Needed: 300 a year of the earthed enclosure that lines up a quadrupole mass filter and lets it pump out, in a 1e-10 mbar vacuum baked at 200 °C. Heights run from the floor of a 32.05 mm wide, 1 mm deep recess in the exit plate: two 29.9 mm ceramic rings slide inside at 0 to 14 and 131.2 to 145.2 mm, with live screw heads (881 V, 3 mm across, reaching 14.15 mm radius at most) at 7 and 138.2 mm, every 90 degrees from 0. An entrance plate rests on the top at 153.5 mm with a 29.95 mm spigot, held by four 3 mm screw heads at 150.5 mm, every 90 degrees from 22.5, and a spring between plate and upper ring pushes with up to 90 N; a mounting ring of 32.05 mm bore surrounds the outside from 1 to 3.8 mm, and is laser welded to it.

The rings and the entrance plate need one common bore, so this is a single 304L tube, 31.75 mm outside: stock tube cut, faced, drilled and honed right through to 30 mm. The rings have 0.05 mm a side. A lead-in opening to 30.7 mm helps the tube over them.

- **Length:** 153.2 mm. The lower end hangs 0.3 mm above the recess floor, so the mounting ring, not the tube's end, sets the height.
- **Windows:** eight of 6 mm, opposite the live screws. A plain wall would pass within 0.8 mm of the highest heads; the windows open that to 1.6 mm.
- **Vents:** 24 of 10 mm, 24 × 78.54 = 1,885 mm², all between the rings. The windows alone would open only 226 mm².
- **Plate holes:** four of 3.2 mm, 3 mm below the top, for the plate's screw heads.

At a row of vents about 49 mm² of wall remains: 90 / 49 = 1.8 MPa.

The model, in build123d:

```python
"""Filter tube. The small windows keep it clear of the live screw heads; the large ones pump the filter.
Here z = 0 is the tube's lower end, 0.3 mm above the recess floor."""

from types import SimpleNamespace as Sizes
from build123d import *

ROD_L = 150
ROD_GAP = 1
RING_H = 14
WAVE_ROOM = 2.3
TUBE_D, TUBE_BORE, TUBE_LIFT, TUBE_MOUTH, TUBE_LEAD_IN = 31.75, 30, 0.3, 30.7, 1.2
WINDOW_D, VENT_D, VENT_PITCH, VENT_ROWS = 6, 10, 21, 6
ENTRANCE = Sizes(d=32, t=9.5, head=3.5, taper=25, spigot=29.95, groove=28.4, groove_w=3.15, pocket=19.5, roof=5, aperture=3, well=8)
ROD_ANGLES = (0, 90, 180, 270)
TUBE_SCREW_ANGLES, TUBE_SCREW_HOLE = [a + 22.5 for a in ROD_ANGLES], 3.2
FILTER_L = ROD_L + 2 * ROD_GAP
RINGS_L = FILTER_L + ENTRANCE.roof - ENTRANCE.t - WAVE_ROOM
TUBE_L = FILTER_L + ENTRANCE.roof - ENTRANCE.head - TUBE_LIFT
TUBE_SCREW_DROP = (ENTRANCE.head + ENTRANCE.t) / 2
TUBE_SCREW_Z = TUBE_L + ENTRANCE.head - TUBE_SCREW_DROP
ROD_SCREW_ZS = (RING_H / 2, RINGS_L - RING_H / 2)
WINDOW_ZS = [z - TUBE_LIFT for z in ROD_SCREW_ZS]
VENT_ZS = [sum(WINDOW_ZS) / 2 + VENT_PITCH * (k - (VENT_ROWS - 1) / 2) for k in range(VENT_ROWS)]
UP = (Align.CENTER, Align.CENTER, Align.MIN)
DOWN = (Align.CENTER, Align.CENTER, Align.MAX)


def upright(r, angle, z):
    """A place off the axis, with its x pointing outward."""
    return Rot(Z=angle) * Pos(r, 0, z)


def radial(r, angle, z):
    """A place off the axis, with its z pointing outward."""
    return upright(r, angle, z) * Rot(Y=90)


def holes(places, d, depth=None):
    """Holes in the piece being built, down the z of each place; through if no depth is given."""
    with Locations(*places):
        if depth:
            Cylinder(d / 2, depth, align=DOWN, mode=Mode.SUBTRACT)
        else:
            Hole(d / 2)


def tube(d, bore, length):
    with BuildPart() as piece:
        Cylinder(d / 2, length, align=UP)
        Hole(bore / 2)
    return piece.part


with BuildPart() as shell:
    add(tube(TUBE_D, TUBE_BORE, TUBE_L))
    Cone(TUBE_MOUTH / 2, TUBE_BORE / 2, TUBE_LEAD_IN, align=UP, mode=Mode.SUBTRACT)
    holes([radial(0, a, TUBE_SCREW_Z) for a in TUBE_SCREW_ANGLES[:2]], TUBE_SCREW_HOLE)
    holes([radial(0, a, z) for a in ROD_ANGLES[:2] for z in WINDOW_ZS], WINDOW_D)
    holes([radial(0, a, z) for a in ROD_ANGLES[:2] for z in VENT_ZS], VENT_D)

result = shell.part
```
